The track's front idler turns on two 35 x 72 x 17 ball bearings on a fixed axle of 34.985 mm. Their inner rings must be held 72 mm apart, face to face, the same distance as the seats of the outer rings in the idler. This part does that.

Everything on the axle is clamped by one M12 bolt in its end, which can pull with 35 kN; the clamping force runs through the inner rings and this part. The inner rings are 46.8 mm across. The outer rings start at 47.3 mm and turn, and so does the idler, whose bore between the bearings is 65 mm.

The bearings are sealed, but water may stand round the axle. Two a robot, 100 a year.

Clamping force is the only real load here. A steel ring, 42 mm outside and 35.2 mm inside, has 412 mm² of section, so 35 kN makes 85 MPa. S235 carries that with room to spare.

The 42 mm outside bears well on the 46.8 mm inner rings and stays 2.6 mm clear of the turning outer ones. The bore has about 0.2 mm of play on the axle, so the sleeve slides on easily and doesn't need an accurate fit.

Length is what matters: 72 mm, equal to the distance between the outer rings' seats. If it were shorter, tightening the bolt would load the balls sideways. The sleeve is therefore bored and parted off the bar, then faced from its other end. The edges have 0.4 mm chamfers, and zinc plating keeps off rust.

The part in build123d (millimetres):

```python
"""Idler sleeve."""

import math
from build123d import *

IDLER_W = 126
IDLER_DISH = 10
IDLER_BEARING = (35, 72, 17)


def contour(points, plane=Plane.XY):
    """A closed outline; a third number rounds that corner."""
    with BuildSketch(plane) as sketch:
        Polygon(*(p[:2] for p in points), align=None)
        for radius in {p[2] for p in points if len(p) > 2}:
            spots = [p[:2] for p in points if p[2:] == (radius,)]
            fillet([v for v in sketch.vertices() if any(math.dist(tuple(v)[:2], p) < 1e-4 for p in spots)], radius)
    return sketch.sketch


def section(*points):
    """The half section of a turned piece, as (diameter, z); a third number chamfers that corner."""
    spots, out = [Vector(p[0] / 2, p[1]) for p in points], []
    for k, p in enumerate(points):
        near = (spots[k - 1], spots[(k + 1) % len(spots)])
        out += [spots[k] + (q - spots[k]).normalized() * p[2] for q in near] if len(p) > 2 else [spots[k]]
    return contour([(v.X, v.Y) for v in out], Plane.XZ)


outside = 42
bore = IDLER_BEARING[0] + 0.2
length = IDLER_W - 2 * (IDLER_DISH + IDLER_BEARING[2])
edge = 0.4

e = (edge,) if edge else ()
with BuildPart() as ring:
    revolve(section((bore, 0, *e), (outside, 0, *e), (outside, length, *e), (bore, length, *e)), Axis.Z)

result = ring.part
```
